The tilting block of a robot wrist holds the tool's shaft and its bevel gears. Datum: where tilt axis and tool axis cross at right angles; mm.
- Tilt axis, one side: a gear wheel screwed to a face at 61, spigot 88, ten M6 on a 102 circle. Other side: the outer ring of a 25 × 47 × 15 taper bearing, from 47.5.
- Seals 145 × 160 × 8 stand at 29 to 37, both sides; their lips run on 145 diameter at about 34.8.
- Tool axis, front: 30 × 55 × 17 taper bearing from 45, then a 55 × 7 seal. Rear: 25 × 47 × 15 taper bearing from 45, then a 47 × 10 cap.
- Bevel gear, 85 across, and pinion, 70 across, mesh inside in oil.
- It enters the wrist through a 160 bore and turns in a slot 57 wide.
- Two zero marks on the drum, 4 across: one at 90° to the tool axis, 21 toward the taper bearing's side, meets a mark on the fork; one at 38° from the tool axis's front, midway, meets a mark on the tool flange.
- Load: 60 kg at 335; 600 N m peak about the tilt axis.
- Make 1,500 yearly.

Three bearing seats in one small body must stay square and tight while it warms. In aluminium a 55 mm seat would open by about 0.03 mm at 70 °C; ductile iron grows nearly with the steel rings. It is sand-cast with the gear room cored, turned all over, then milled and bored across for the tool shaft.

The body is a drum. A 145 mm land would be too small to close round the front seal: 27.5 mm off centre its surface lies only √(72.5² − 27.5²) = 67 mm out, and the seal's face is at 71.5. A belt of 156 mm, 52 mm wide, reaches 73 mm there. It still passes the 160 mm bore and the 57 mm slot.

The face milled round the front seal is 61 mm across. At 67 mm it would cut 1 mm deep into the 145 mm land as far as 33.5, only 1.3 mm short of the tilt seal's lip at 34.8, and a lip that sits a little further in would leak there. At 61 mm it ends at 30.5, 4.3 mm from the lip, and still closes round the 55 mm seal.

The wheel's ten screws hold by friction: at 14 kN each and 0.12, 10 × 14 × 0.12 × 51 = 857 N m, above the 600 N m peak.

CAD program (CadQuery, mm):

```python
"""Tilt housing. Its origin is where the axes cross; z runs along the tilt axis, away from the gear wheel, and x along the tool axis, to the front. Sizes named Y lie along z."""

import math
import cadquery as cq

LEAD_IN = 0.8
ROLLER_FIT = 0.03  # n6 and N7
MARK_D = 4
MARK_DEPTH = 1.5
FLANGE_TAPER = (30, 55, 17)
SMALL_TAPER = (25, 47, 15)
TILT_SEAL = (145, 160, 8)
WHEEL_Y, DRUM_HALF, TAPER_X = 61, 38, 45
BELT_D, BELT_HALF, SEAL_FACE_X, CAP_FACE_X, TILT_MOUTH = 156, 26, 71.5, 73.5, 88  # the drum's belt gives seal and cap a whole bore
BEVEL_ROOM, BEVEL_ROOM_R, BEVEL_ROOM_X = [(0, -43), (41, -43), (55, -21), (55, 15), (41, 33), (0, 33)], 10, 39.5  # cored between the bearings of the tool axis
HUB_TAPER_Y = 47.5
SCREW_D, SCREW_CORE, SCREW_CIRCLE, SCREW_COUNT = 6, 5, 102, 10
SCREW_THREAD, SCREW_DEPTH = 12, 15


def housed(bearing):
    """The bore that a bearing is pressed into."""
    return bearing[1] - ROLLER_FIT


def chamfered(profile):
    """A lathe profile (diameter, z, chamfer) as plain (radius, z) points."""
    points, out = [cq.Vector(p[0] / 2, p[1]) for p in profile], []
    for k, (p, row) in enumerate(zip(points, profile)):
        out += [p + (points[(k + way) % len(points)] - p).normalized() * row[2] for way in (-1, 1)] if len(row) > 2 else [p]
    return [(p.x, p.y) for p in out]


def spun(points):
    """The solid that an outline (radius, z) sweeps about z."""
    return cq.Workplane("XZ").polyline(points).close().revolve(360, (0, 0, 0), (0, 1, 0))


TILT_HOUSING = [(TILT_MOUTH, -WHEEL_Y, 0.8), (116, -WHEEL_Y, 1), (116, -DRUM_HALF), (TILT_SEAL[0], -DRUM_HALF, 1.5), (TILT_SEAL[0], -BELT_HALF), (BELT_D, -BELT_HALF, 0.5),
                (BELT_D, BELT_HALF, 0.5), (TILT_SEAL[0], BELT_HALF), (TILT_SEAL[0], DRUM_HALF, 1.5), (90, DRUM_HALF), (77, 47), (77, WHEEL_Y - 0.5, 1),
                (housed(SMALL_TAPER), WHEEL_Y - 0.5, 0.8), (housed(SMALL_TAPER), HUB_TAPER_Y), (41, HUB_TAPER_Y), (41, 44.5), (57, 44.5), (73, 38.5), (TILT_MOUTH, 29.5)]

bevel_room = (
    spun(BEVEL_ROOM)
    .edges(cq.selectors.RadiusNthSelector(-1))
    .fillet(BEVEL_ROOM_R)
    .intersect(cq.Workplane("XY").box(2 * BEVEL_ROOM_X, BELT_D, BELT_D))
)
housing = spun(chamfered(TILT_HOUSING)).cut(bevel_room)

# The front face, 61 across, cuts into the land of the tilt seals, but ends 4.3 short of their lips
for way, bearing, shoulder, face, face_d in ((1, FLANGE_TAPER, 48, SEAL_FACE_X, 61), (-1, SMALL_TAPER, 41, CAP_FACE_X, 59)):
    r = housed(bearing) / 2
    profile = [(32, 0), (32, shoulder / 2), (TAPER_X, shoulder / 2), (TAPER_X, r), (face - LEAD_IN, r), (face, r + LEAD_IN),
               (face, face_d / 2), (BELT_D / 2 + 0.5, face_d / 2), (BELT_D / 2 + 0.5, 0)]
    bore = cq.Workplane("XY").polyline([(way * x, y) for x, y in profile]).close().revolve(360, (0, 0, 0), (1, 0, 0))
    housing = housing.cut(bore)

# Tapped holes for the screws of the gear wheel
screw_hole = spun([(0, 0), (SCREW_D / 2, 0), (SCREW_D / 2, SCREW_THREAD), (SCREW_CORE / 2, SCREW_THREAD),
                   (SCREW_CORE / 2, SCREW_DEPTH), (0, SCREW_DEPTH + 0.3 * SCREW_CORE)]).val()
housing = housing.cut(
    cq.Workplane("XY", origin=(0, 0, -WHEEL_Y))
    .polarArray(SCREW_CIRCLE / 2, 18, 360, SCREW_COUNT)
    .eachpoint(lambda place: screw_hole.moved(place))
)

# Marks for the tilt axis and the tool axis
mark = spun([(0, 0), (MARK_D / 2, 0), (MARK_D / 2, MARK_DEPTH + 1), (0, MARK_DEPTH + 1 + 0.3 * MARK_D)]).val()
for angle, z in ((0, BELT_HALF - 5), (52, 0)):
    x, y = math.sin(math.radians(angle)), -math.cos(math.radians(angle))
    mouth = BELT_D / 2 + 1
    place = cq.Plane(origin=(mouth * x, mouth * y, z), xDir=(0, 0, 1), normal=(-x, -y, 0))
    housing = housing.cut(cq.Workplane(obj=mark.moved(place.location)))

result = housing
```
